The operator of a balanced lifting arm steers it with both hands from behind a 60 mm square post. The grips should lie about 500 mm apart and 240 to 330 mm behind the post's axis, at 30 to 135 mm above the gripper's hinge. A cylinder rod moves up and down behind the post and comes within 90 mm of its axis at that height, and a control box on a plate 120 mm long needs a straight seat to the right of the post. Guiding takes up to 160 N, but allow 300 N on one grip's end for a frightened pull. Hands are often gloved and oily. Yearly number: 40.

One bent tube gives both grips and the seat for the control box, with a single weld to the post. S235 tube of 25 x 2 mm suits a gloved hand.

Take first a pull of 300 N upwards on one grip's end. At the post it bends the tube with 300 x 0.22 = 66 N m and twists it with 300 x 0.28 = 84 N m. Together that is about 130 MPa. The worst pull goes inwards, rearwards and a little down, square to the line of 0.37 m from the grip's end to the post. It only bends the tube there, with 300 x 0.37 = 111 N m. On the tube's section modulus of 770 mm³ that is about 145 MPa, some 60% of the yield.

The tube runs across the post's back face, turns rearwards 250 mm to each side, and drops at 52 degrees over the last 135 mm, so the wrists stay nearly straight. About 110 mm of each grip is straight, enough for a hand. Across the post its back lies 55 mm from the axis, 35 mm clear of the rod.

All four bends have the same 50 mm radius, twice the diameter, so one tool makes them. The cross part is straight for 200 mm to each side, which gives the control box's plate its seat.

The model, in OpenSCAD:

```openscad
// Handlebar. The origin is on the post's axis, 135 mm above the gripper's hinge; x points forward, away from the operator, and z up.

$fn = 96;
eps = 0.01;

POST_SECTION = [60, 60, 5, 8];
HANDLE_D = 25;
HANDLE_WALL = 2;
HANDLE_R = 50;
HANDLE_HALF = 250;
HANDLE_REACH = 240;
GRIP_L = 135;
GRIP_DROP = 52;

POST_FACE = POST_SECTION[0] / 2;

bar_x = -POST_FACE - HANDLE_D / 2;
setback = HANDLE_R * tan(GRIP_DROP / 2); // from the grip's corner to the ends of its bend

module bend(d, angle) {
    rotate_extrude(angle = angle)
        translate([HANDLE_R, 0])
            circle(d = d);
}

// One side of the handlebar, at -y, from the front corner to the grip's end
module side(d, extra) {
    // Front corner
    translate([bar_x - HANDLE_R, -HANDLE_HALF + HANDLE_R, 0])
        rotate([0, 0, -90])
            bend(d, 90);

    // Arm
    translate([-HANDLE_REACH + setback - eps, -HANDLE_HALF, 0])
        rotate([0, 90, 0])
            cylinder(d = d, h = bar_x - HANDLE_R + HANDLE_REACH - setback + 2 * eps);

    // Bend down to the grip
    translate([-HANDLE_REACH + setback, -HANDLE_HALF, -HANDLE_R])
        rotate([90, 0, 0])
            rotate([0, 0, 90])
                bend(d, GRIP_DROP);

    // Grip
    translate([-HANDLE_REACH, -HANDLE_HALF, 0])
        rotate([0, -90 - GRIP_DROP, 0])
            translate([0, 0, setback - eps])
                cylinder(d = d, h = GRIP_L - setback + eps + extra);
}

module handlebar(d, extra = 0) {
    translate([bar_x, 0, 0])
        rotate([90, 0, 0])
            cylinder(d = d, h = 2 * (HANDLE_HALF - HANDLE_R + eps), center = true);
    side(d, extra);
    mirror([0, 1, 0])
        side(d, extra);
}

difference() {
    handlebar(HANDLE_D);
    handlebar(HANDLE_D - 2 * HANDLE_WALL, extra = 1);
}
```
